The cross shaft of a hand-worked reel gripper needs an end stop on the side away from its lever. It keeps the shaft from being pulled out and covers the end, which people can brush against.

Measure from the outer face of the Ø30 × 3 washer on the neck, with the shaft pushed fully home. The shaft is Ø15.96, with a flat 5 mm from its axis that runs out to the end, and projects 11.1 mm. It has a 4 mm cross hole, square to the flat, centred 5.6 mm from the washer. The shaft turns through about 100° and takes the stop with it; 0.6 mm of end float must remain. A hard pull on the lever gives 200 N along the shaft.

The part is fitted after painting and has to come off again for service. One per tool, 100 a year.

I make it as a closed cap, turned and bored from S355 bar, so that the shaft's end is covered.

The diameter is 30 mm, the same as the washer that it runs against. The bore is 16 mm wide and 11 mm deep in a length of 13 mm, which leaves a 2 mm end wall. A 2 mm radius rounds the exposed edge.

The cross hole lies 5 mm from the open face. The shaft's own hole is 5.6 mm from the washer, so pinning the two together leaves the 0.6 mm of float.

A 4 × 24 mm spring pin holds it and can be driven out for service. Its ends stay 3 mm below the surface, where they can't catch a glove. Rated at 11 kN in shear, it is far stronger than the 200 N pull requires.

The part in CadQuery (millimetres):

```python
"""Collar. Its open face lies on z = 0, 0.6 mm from the washer, and its closed end points to -Z.

COLLAR_X and COLLAR_PIN_X are counted along the shaft from the neck's centre line.
"""

import cadquery as cq

BREAK = 0.5  # chamfer of the bore's mouth and of the open face's rim
BUSH_BORE = 16
WASHER_T = 3
CROSS_PIN_D = 4
NECK_D = 70
END_FLOAT = 0.6  # set by picking the washers
COLLAR_D, COLLAR_L, COLLAR_R = 30, 13, 2
COLLAR_BORE_L = 11  # it caps the shaft
COLLAR_X = -(NECK_D / 2 + WASHER_T + END_FLOAT)
COLLAR_PIN_X = COLLAR_X - 5

cross_pin = (
    cq.Workplane("YZ", origin=(0, 0, COLLAR_PIN_X - COLLAR_X))
    .circle(CROSS_PIN_D / 2)
    .extrude(COLLAR_D, both=True)
)

collar = (
    cq.Workplane("XY")
    .circle(COLLAR_D / 2)
    .extrude(-COLLAR_L)
    .faces("<Z")
    .edges()
    .fillet(COLLAR_R)
    .faces(">Z")
    .workplane()
    .hole(BUSH_BORE, COLLAR_BORE_L)
    .faces(">Z")
    .edges()
    .chamfer(BREAK)
    .cut(cross_pin)
)

result = collar
```
